A washable cloth, 4 mm thick, is stretched over this part, which the user then pushes on a robot's wiping disc at any angle and later pulls off by hand. Heights count from the glass. The disc's rim has a radius of 59 mm and rises from 3.5 mm to the underside of a flange at 13 mm; the flange is 1.6 mm thick and 63 mm in radius. Sixty V-notches, 4.05 mm deep and of 72 degrees, hang under it at radii of 60.9 to 62.3 mm, open downward from their points at 12.85 mm. Air must not pass between part and disc, the twist reaches 2 N m and the removing pull 40 N. Another cloth turns alongside, which limits this part to 140 mm across. It is washed often; 120,000 a year.

Frequent snapping and washing point to PP, which bends repeatedly and takes up hardly any water. Moulding forms the whole ring.

A collar slides over the rim with 0.25 mm of play and seats on the flange all round, which is to close the air path. Its sole carries the land on the cloth out to 62 mm radius. From there a cone rises to a rounded nose at 69.5 mm, so the cloth stretches without a sharp edge.

Twelve pointed keys enter the notches. They are kept slightly short, so they don't hold the collar off its seat as it is pushed on. At 2 N m they carry 2 / 0.0616 / 12 = 2.7 N each on average.

Their 72-degree points only find the notches. Below the points the keys are 3 mm wide and upright, but for 1 degree of draft, which is far under the 11 degrees of friction and so doesn't wedge. Flanks that lean 36 degrees all the way down would also wedge the part off the disc, with 2 / 0.0616 x tan(36° - 11°) = 15 N at a friction of 0.2; barbs with 0.05 mm of slack would yield on their slope, and the collar would drop about 0.2 mm off its seat and let air pass.

The disc must have upright flanks too, and its V-notches have none. Its designer is asked for straight-sided notches, 3.3 mm wide right up to 12.85 mm, and for teeth between them that end in 90-degree points at 7.8 mm, 1 mm lower than now. Upright flanks then meet over 1.2 mm. The part also goes on the present disc, but there the twist still wedges it and air may pass, so it needs the new notches before it is sold.

The barbs sit 0.1 mm too low for the flange and stay bent by that much, with 0.4 mm still over its edge. At 1300 MPa that is 3 x 1300 x 1.15 x 0.1 / 6.55³ = 1.6 N each, and the six draw the collar onto its seat with about 6 N when new.

Six hooks, 8 mm wide and 1.2 mm thick, catch the flange by 0.5 mm. Their strain in passing it is about 1.5 x 1.2 x 0.5 / 6.55² = 2.1%, easy for PP. The barbs slope 45 degrees on the way off, so a hand can release them. A window under each barb lets the mould open straight.

CAD program (CadQuery, mm):

```python
"""Pad ring. It stretches the cloth. Its collar slides over the disc's rim and seats on the flange all round; keys, hooks and their windows lie outside that seat."""

import math
import cadquery as cq


def sin(a):
    return math.sin(math.radians(a))


def cos(a):
    return math.cos(math.radians(a))


def tan(a):
    return math.tan(math.radians(a))


DRAFT = 1.0
DISC_WALL = 1.6
DISC_FLANGE_R = 63
DISC_FLANGE_Z = 13
DISC_R = 59
HOOKS, HOOK_W, HOOK_T, BARB, RING_PLAY, RING_WALL = 6, 8, 1.2, 0.5, 0.25, 1.4
RING_COLLAR_R = DISC_R + RING_PLAY + RING_WALL  # outside of the ring's collar, whose end seats all round on the disc's flange
NOTCHES = 60
KEYS = 12
NOTCH_ANGLE = 36
NOTCH_R = 62.3
KEY_PLAY = 0.15
KEY_W = 3  # the straight-sided notches asked of the disc are wider by twice the play
BARB_Z = DISC_FLANGE_Z + DISC_WALL + BARB - 0.1  # the flange keeps the hooks bent by 0.1, so they draw the collar onto its seat
PAD_D = 147
PAD_T = 4
NOSE_R = 1.5
SOLE_R = 62
HEM_Z = 22
NOSE, HEEL = (PAD_D / 2 - PAD_T - NOSE_R, DISC_FLANGE_Z - NOSE_R), (SOLE_R, PAD_T + NOSE_R)  # centres of the ring's two rounds
RING_SLOPE = math.degrees(math.atan2(NOSE[1] - HEEL[1], NOSE[0] - HEEL[0]))


def turned(profile):
    """A closed (radius, height) profile revolved about z."""
    return cq.Workplane("XZ").polyline(profile).close().revolve(360, (0, 0), (0, 1))


def key(deep, tip=DISC_FLANGE_Z):
    """A key of the pad ring: its point finds the notch, and the upright flanks below drive without wedging."""
    half, point = KEY_W / 2, KEY_W / 2 / tan(NOTCH_ANGLE)
    foot = half + (deep - point) * tan(DRAFT)
    return (
        cq.Workplane("YZ")
        .workplane(offset=DISC_R)
        .polyline([(-foot, tip - deep), (foot, tip - deep), (half, tip - point), (0, tip), (-half, tip - point)])
        .close()
        .extrude(DISC_FLANGE_R - DISC_R)
    )


def around(centre, r, *angles):
    return [(centre[0] + r * cos(a), centre[1] + r * sin(a)) for a in angles]


def over_hooks(profile, wide=HOOK_W):
    """A (radius, height) profile at each hook."""
    block = cq.Workplane("XY").center((DISC_R + NOSE[0]) / 2, 0).rect(NOSE[0] - DISC_R, wide).extrude(HEM_Z, taper=0.7)
    piece = turned(profile).intersect(block)
    return [piece.rotate((0, 0, 0), (0, 0, 1), 360 * k / HOOKS) for k in range(HOOKS)]


# The line over the ring's heel, cone and nose
heel = around(HEEL, NOSE_R, -90, RING_SLOPE / 2 - 90, RING_SLOPE - 90)
nose = around(NOSE, NOSE_R, RING_SLOPE - 90, 0, 90)
bore, back = DISC_R + RING_PLAY, around(NOSE, NOSE_R, 90, 135, 180)
arm, tip, gutter = DISC_FLANGE_R + RING_PLAY, DISC_FLANGE_R - BARB, HEEL[1]

ring = (
    cq.Workplane("XZ")
    .moveTo(*heel[0])
    .threePointArc(heel[1], heel[2])
    .lineTo(*nose[0])
    .threePointArc(nose[1], nose[2])
    .threePointArc(back[1], back[2])
    .lineTo(back[-1][0] - 0.05, back[-1][1] - 0.8)
    .lineTo(*HEEL)
    .lineTo(RING_COLLAR_R + 0.1, gutter)
    .lineTo(RING_COLLAR_R, DISC_FLANGE_Z)
    .lineTo(bore + 0.3, DISC_FLANGE_Z)
    .lineTo(bore, DISC_FLANGE_Z - 0.5)
    .lineTo(bore + 0.1, PAD_T)
    .close()
    .revolve(360, (0, 0), (0, 1))
)

band = turned([(RING_COLLAR_R - 0.5, gutter - 0.5), (NOTCH_R, gutter - 0.5), (NOTCH_R - 0.1, DISC_FLANGE_Z - 0.7), (RING_COLLAR_R - 0.5, DISC_FLANGE_Z - 0.7)])
ring_key = key(DISC_FLANGE_Z - gutter, DISC_FLANGE_Z - 2 * KEY_PLAY).intersect(band)
for k in range(KEYS):
    ring = ring.union(ring_key.rotate((0, 0, 0), (0, 0, 1), 2 * 360 / NOTCHES + 360 * k / KEYS))

barb = [(arm + 0.3, BARB_Z + 2), (tip, BARB_Z + 0.3), (tip, BARB_Z), (arm, BARB_Z - (arm - tip))]  # 30 degrees on, 45 off, for washing the pad
for hook in over_hooks([(arm + 0.1, gutter + 1), (arm + 0.1 + HOOK_T, gutter + 1.5), (arm + HOOK_T - 0.1, BARB_Z + 2), *barb]):
    ring = ring.union(hook)

# windows under the barbs
for window in over_hooks([(RING_COLLAR_R + 0.3, 0), (arm + 0.2, 0), (arm + 0.1, gutter + 2), (RING_COLLAR_R + 0.4, gutter + 2)], HOOK_W + 1):
    ring = ring.cut(window)

result = ring
```
